Each arm of a small quadcopter carries one motor and is clamped at its root between two decks. Origin on the motor's axis, x outward along the arm, sizes in mm.

- Motor: four M2 screws on any circle from 9 to 12, at 45° to the arm. Its 4 mm shaft clip needs a hole.
- Thrust 4.5 N upward.
- Clamp: M3 screws at x = -51 and -68.5.
- The craft's centre is at x = -74.5. Four roots meet there, each within a quadrant bounded by lines at -41° and +49° to the arm.
- M2 board screws stand at (-63.2, 0.8) and (-60.4, 1.0). With them in place, the arm must slide out along the -41° line.
- A guard grips a tapered tongue that ends at x = 12.6, from y = 1.8 to 7.4.
- Motor wires lie on it: no conduction.
- Two corners of the craft are mirror images of the others; one spare should fit all.
- 2,000 a year.

The outer clamp screw decides the section. Thrust gives 4.5 × 51 = 230 N·mm there. The arm is 9.0 mm wide and 3.5 mm thick at that point, and the 3.2 mm hole leaves 5.8 mm, so the stress is 19 MPa. Phenolic fabric laminate stands about 130 MPa and insulates. From there the arm narrows to a 6 mm waist. It is less stiff than carbon: the motor rises about 1.2 mm at full thrust.

I rout it from sheet with square edges on both faces, so it can be turned over for the mirrored corners.

The root is pointed to fill its quadrant, with a 0.1 mm gap to its neighbours. A notch clears the board screws by 0.3 mm, and its sides run parallel to the -41° line, so the arm slides out past them.

At the pad, four 2.2 mm slots cover the 9 to 12 mm circles round a 4.5 mm centre hole. The tip continues to one side as the guard's tongue.

The model, in OpenSCAD:

```openscad
// Arm.

$fn = 96;

WHEELBASE = 149;
ARM_ANGLE = 41;  // from the cross axis
ARM_T = 3.5;
INNER_SCREW = 6;  // along the arm, from the centre
OUTER_SCREW = 23.5;
M2_CLEAR = 2.2;
M3_CLEAR = 3.2;
STACK_SMALL = 16;
STACK_MEDIUM = 20;
MOTOR_CIRCLES = [9, 12];  // M2 bolt circles of 11xx to 15xx motors
MOTOR_RELIEF = 4.5;
ROOT_GAP = 0.1;  // the roots meet in a cross
ROOT_HALF_WIDTH = 6;
ROOT_RADIUS = 1.2;
NOTCH_R = 1.3;
NOTCH_TIP_X = 4.6;
NOTCH_TIP_R = 0.6;
ARM_WAIST = 6;
ARM_SHANK = [[-34, ARM_WAIST / 2, 100], [-14, ARM_WAIST / 2, 22]];
PAD_SCALLOP = [[-4.2, 7.3, 2.4], [0, 4.8, 2.5]];
PAD_HORN = [[5.4, -7.8, 2.4], [8.2, -1.4, 4], [12.6, 1.8, 2], [12.6, 7.4, 1.5], [3.2, 6.6, 3]];
MOTOR_R = WHEELBASE / 2;
ARM_CLAMP_HOLES = [for (r = [INNER_SCREW, OUTER_SCREW]) [r - MOTOR_R, 0]];
MOTOR_SLOT_ANGLES = [45:90:315];
CORNER_STEPS = 24;  // facets per rounded corner
eps = 0.01;

// The corners mirrored in the x axis.
function flip_y(corners) = [for (c = corners) [c[0], -c[1], c[2]]];

function reversed(list) = [for (i = [len(list) - 1:-1:0]) list[i]];

// The arc that rounds corner p, between its neighbours a and b.
function corner_arc(a, p, b, radius) =
    let (
        u = (a - p) / norm(a - p),
        v = (b - p) / norm(b - p),
        angle = acos(u * v),
        centre = p + (u + v) / norm(u + v) * radius / sin(angle / 2),
        start = p + u * radius / tan(angle / 2) - centre,
        from = atan2(start[1], start[0]),
        sweep = sign(cross(p - a, b - p)) * (180 - angle)
    )
    [for (i = [0:CORNER_STEPS])
        let (t = from + sweep * i / CORNER_STEPS)
        centre + radius * [cos(t), sin(t)]];

// A polygon with each corner [x, y, radius] rounded to its radius.
module outline(corners) {
    n = len(corners);
    xy = [for (c = corners) [c[0], c[1]]];
    polygon([
        for (i = [0:n - 1])
            each corner_arc(xy[(i + n - 1) % n], xy[i], xy[(i + 1) % n], corners[i][2])
    ]);
}

// A corner given from the craft's centre, x along the -41° line and y along the +49° line, in the arm's coordinates.
function on_arm(c) = [
    c[0] * cos(ARM_ANGLE) + c[1] * sin(ARM_ANGLE) - MOTOR_R,
    c[1] * cos(ARM_ANGLE) - c[0] * sin(ARM_ANGLE),
    c[2]
];

module arm_outline() {
    // A notch clears the board patterns 16 and 20 square; its sides run along the -41° line, so the arm slides out sideways past the screws of either
    near = STACK_SMALL / 2 - NOTCH_R;
    far = STACK_MEDIUM / 2 + NOTCH_R;
    skew = NOTCH_R * sqrt(2);
    notch = [[NOTCH_TIP_X, far, NOTCH_TIP_R], [far + skew, far, NOTCH_R], [near + skew, near, NOTCH_R]];
    // The pointed root's flanks lie along the frame's two centre lines
    gap = ROOT_GAP / 2;
    point = [
        [gap, near, ROOT_RADIUS],
        [gap, gap, ROOT_RADIUS],
        [gap + ROOT_HALF_WIDTH / sin(ARM_ANGLE), gap, ROOT_RADIUS]
    ];
    root = [for (corner = concat(notch, point)) on_arm(corner)];
    side = concat(ARM_SHANK, PAD_SCALLOP);
    outline(concat(root, flip_y(side), PAD_HORN, reversed(side)));
}

// Four radial slots from the smaller bolt circle to a larger one.
module motor_slots(width, circle_d = MOTOR_CIRCLES[1]) {
    for (angle = MOTOR_SLOT_ANGLES)
        rotate(angle)
            hull()
                for (d = [MOTOR_CIRCLES[0], circle_d])
                    translate([d / 2, 0]) circle(d = width);
}

module arm() {
    difference() {
        linear_extrude(ARM_T)
            difference() {
                arm_outline();
                motor_slots(M2_CLEAR);
            }
        translate([0, 0, -eps])
            cylinder(d = MOTOR_RELIEF, h = ARM_T + 2 * eps);
        for (hole = ARM_CLAMP_HOLES)
            translate([hole[0], hole[1], -eps])
                cylinder(d = M3_CLEAR, h = ARM_T + 2 * eps);
    }
}

arm();
```
